Two a year are needed of a part that turns with a tilt shaft, clamps the inner rings of its bearings and works a limit switch at each end of travel. Take the bearings' outer face as datum. The rings are 12 mm inside and 14.9 mm outside, and the shaft ends 0.2 mm below them, with an M3 thread on its axis. A 2 mm pin, 3.9 mm off the axis, stands 3 mm proud and points the way the part faces when level. At ±33° the switch levers, pressed past their trip point, lie 16.3 mm out and 3 mm to the side of the part's centre line, between 5.4 and 8.4 mm above the datum. A lip of 18.5 mm bore surrounds the first 1.5 mm; beyond it the room is 49 mm across, with a lid at 14 mm. Launch pulls up to 640 N along the shaft.

One piece can clamp and point: a round boss on the rings with a blade above it. The boss is 14.5 mm across, so it covers the inner rings' faces to within 0.2 mm of their rims and stays 2 mm clear of the lip. Since the shaft ends 0.2 mm short, the M3 screw presses the rings and not the shaft. The 640 N add about 12 MPa at the ring face, which 6061 bears easily.

The blade is 6 mm wide, which puts its flanks on the levers at 33°, and 18 mm long, to reach past their tips. It lies from 4.5 to 9.5 mm above the datum and so covers the levers' full width. A 4 mm deep hole takes the pin, which keeps the blade from slipping round. The screw head sinks 3.2 mm. I mill it in two set-ups, with 1.6 mm radii at the blade's corners, and chromate it.

CAD program (CadQuery, mm):

```python
"""Limit arm. Clamps the idle bearings' inner rings and presses the tilt limit switches.

The bearings' outer face, the datum, lies at z = -18, and the arm stands from it toward -z.
"""

import cadquery as cq

CLEAR = {2: 2.4, 2.5: 2.9, 3: 3.4, 4: 4.5, 5: 5.5, 6: 6.6}
CAP_HEAD = {2: (3.8, 1.5), 2.5: (4.5, 2), 3: (5.5, 2.5), 4: (7, 3), 5: (8.5, 4)}  # ISO 4762: head, key
PIN_D = 2
PIN_HOLE = 4
IDLER_B = 5
IDLER_Z = -8
IDLER_SEAT = IDLER_Z - 2 * IDLER_B
TRUNNION_SHOULDER = 14.5
ARM_W = 6
ARM_L = 18
ARM_T = 5
ARM_END = -27.5
ARM_PIN = 3.9
ARM_SUNK = 3.2

top = IDLER_SEAT
base = cq.Workplane("XY", origin=(0, 0, ARM_END))
arm = (
    base.circle(TRUNNION_SHOULDER / 2)
    .extrude(ARM_T)
    .union(base.box(ARM_L, ARM_W, ARM_T, centered=(False, True, False)))
    .edges("|Z")
    .fillet(1.6)
)
shoulder = (
    cq.Workplane("XY", origin=(0, 0, ARM_END + ARM_T))
    .circle(TRUNNION_SHOULDER / 2)
    .extrude(top - ARM_END - ARM_T)
)
arm = (
    arm.union(shoulder)
    .faces("<Z")
    .workplane(origin=(0, 0, ARM_END))
    .cboreHole(CLEAR[3], CAP_HEAD[3][0] + 0.5, ARM_SUNK)
    .faces(">Z")
    .workplane(origin=(ARM_PIN, 0, top))
    .hole(PIN_D, PIN_HOLE)
)

result = arm
```
